This arm carries the left drive wheel of an indoor robot and lets it move 15 mm up or down.

- Datum: the wheel axle, at the arm's inner face; "out" means away from the vehicle.
- Wheel shaft: two bearings 42 x 12 mm, 2 mm apart, then a seal 40 x 7 mm on the wheel's side.
- Gearbox on the inner face: a pilot 42 mm across and 2 mm high, and four M6 threads on a 66 mm circle, at 45° to the level.
- Pivot: 142 mm ahead, 45 mm below. Two bushes, 18 mm outside with 1 mm flanges, between fork cheeks 39.4 mm apart, the inner one 1.2 mm inward of the datum.
- Spring: 30 mm across, pressing down 128 mm behind the axle and 15 mm out, around a fixed upright 12 mm rod. Its seat lies 10 mm above the axle.
- Wheel: the hub begins 38 mm out. Between radii of 70 and 100 mm, rim and tyre begin 13 mm out.
- Load: 580 N up at the tyre, 38 mm out, with the arm against a stop at the rod.
- 200 a year.

The tyre sets the thickness. It begins 13 mm out, so the arm is an 11 mm web there and rises only where there is room: a 52 mm hub inside the wheel, a 30 mm pivot boss and a lug for the spring, both beyond the tyre.

I mill it from 6061-T6 plate. Both bearings go in from the inner face into one bore against a 1.5 mm shoulder, so their seats are in line. The gearbox pilot centres in the same bore, and the seal has its own from outside. The hub and boss are 37 mm long, 1 mm short of the wheel's hub.

On the stop, the rod takes 580 x 142/270 = 305 N. At the edge of the 82 mm pad that bends the 20 x 11 mm web to 305 x 87 / 733 = 36 N/mm², which is low for this alloy.

The rod passes through a slot 26 x 13 mm. The lug shifts up to 7 mm forward and 4 mm back as the arm moves, and about 1 mm stays free at either end.

CAD program (FreeCAD, mm):

```python
"""Left swing arm. The origin is the brief's datum; x points forward, y down and z out.

It is the mirror image of the right arm, on which y points up.
"""

import FreeCAD as App
import Part
from FreeCAD import Vector

SIDES = (-1, 1)
Y, Z = Vector(0, 1, 0), Vector(0, 0, 1)
FAR = 1000  # reaches past any piece
THIN = 2
GLUE = 0.2
RING_FIT = 0.01
CLEAR = {3: 3.4, 4: 4.5, 5: 5.5, 6: 6.6, 8: 9}  # ISO 273
WHEEL_D = 200
AXLE_Z = WHEEL_D / 2
ARM_T = 11
ARM_BOSS = 37
ARM_W = 30
ARM_PAD_D, ARM_HUB_D, ARM_BLEND = 82, 52, 12
PIVOT_X = 142
PIVOT_Z = 55
PIVOT_AT = (PIVOT_X, PIVOT_Z - AXLE_Z)  # on the right arm
BUSH_D = 18
LUG_X = (-149, -110)
LUG_T = 20
LUG_H = 30
LUG_SLOT = (26, 13)
BEARING_6004 = (20, 42, 12, 27)
PILOT_L = 2
COLLAR_L = 2
SEAT_END = PILOT_L + 2 * BEARING_6004[2] + COLLAR_L
SHOULDER_D, SHOULDER_L = 35, 1.5
SEAL = (25, 40, 7)
LEAD_IN = 0.5
GEARBOX_PCD = 66
GEARBOX_SCREWS = [(a * GEARBOX_PCD / 8**0.5, b * GEARBOX_PCD / 8**0.5) for a in SIDES for b in SIDES]


def both(half):
    return -half, half


def about(middle, size):
    return middle - size / 2, middle + size / 2


THROUGH = both(FAR)


def block(x, y, z, radius):
    """A block between two sizes on each axis, its edges along z rounded."""
    box = Part.makeBox(x[1] - x[0], y[1] - y[0], z[1] - z[0], Vector(x[0], y[0], z[0]))
    return box.makeFillet(radius, [e for e in box.Edges if e.BoundBox.ZLength > (z[1] - z[0]) / 2])


def boss(span, d, at=(0, 0)):
    return Part.makeCylinder(d / 2, span[1] - span[0], Vector(at[0], at[1], span[0]))


def slot(axis, width, a, b, length):
    """A slot between two end centres, extruded along an axis."""
    along = (b - a).normalize() * (width / 2)
    side = axis.cross(along)
    outline = Part.Wire([
        Part.LineSegment(a + side, b + side).toShape(),
        Part.Arc(b + side, b + along, b - side).toShape(),
        Part.LineSegment(b - side, a - side).toShape(),
        Part.Arc(a - side, a - along, a + side).toShape(),
    ])
    return Part.Face(outline).extrude(axis * length)


def turned(profile):
    """A profile of (radius, z), revolved about z."""
    points = [Vector(r, 0, z) for r, z in profile]
    return Part.Face(Part.makePolygon(points + points[:1])).revolve(Vector(0, 0, 0), Z, 360)


def make_swing_arm():
    """The right one."""
    seat = (BEARING_6004[1] - RING_FIT) / 2
    arm = boss((0, ARM_T), ARM_PAD_D).multiFuse([
        slot(Z, ARM_W, Vector(0, 0, 0), Vector(*PIVOT_AT, 0), ARM_T),
        block((LUG_X[0], 0), both(LUG_T / 2), (0, ARM_T), THIN),
    ]).removeSplitter()
    corners = [e for e in arm.Edges
               if abs(e.CenterOfMass.z - ARM_T / 2) < GLUE
               and abs(Vector(e.CenterOfMass.x, e.CenterOfMass.y, 0).Length - ARM_PAD_D / 2) < GLUE]
    arm = arm.makeFillet(ARM_BLEND, corners)

    arm = arm.multiFuse([
        boss((0, ARM_BOSS), ARM_HUB_D),
        boss((0, ARM_BOSS), ARM_W, PIVOT_AT),
        block(LUG_X, both(LUG_T / 2), (0, LUG_H), THIN),
    ]).removeSplitter()

    arm = arm.cut(turned([
        (0, 0), (seat + LEAD_IN, 0), (seat, LEAD_IN), (seat, SEAT_END),
        (SHOULDER_D / 2, SEAT_END), (SHOULDER_D / 2, SEAT_END + SHOULDER_L),
        (SEAL[1] / 2, SEAT_END + SHOULDER_L), (SEAL[1] / 2, ARM_BOSS - LEAD_IN),
        (SEAL[1] / 2 + LEAD_IN, ARM_BOSS), (0, ARM_BOSS),
    ]))
    arm = arm.cut(boss(THROUGH, BUSH_D, PIVOT_AT))
    rims = [e for e in arm.Edges if isinstance(e.Curve, Part.Circle) and abs(e.Curve.Radius - BUSH_D / 2) < GLUE]
    arm = arm.makeChamfer(LEAD_IN, rims)

    for at in GEARBOX_SCREWS:
        arm = arm.cut(boss(THROUGH, CLEAR[6], at))
    a, b = [Vector(x, -FAR, LUG_H / 2) for x in about(sum(LUG_X) / 2, LUG_SLOT[0] - LUG_SLOT[1])]
    return arm.cut(slot(Y, LUG_SLOT[1], a, b, 2 * FAR))


result = make_swing_arm().mirror(Vector(0, 0, 0), Y)
Part.show(result)
```
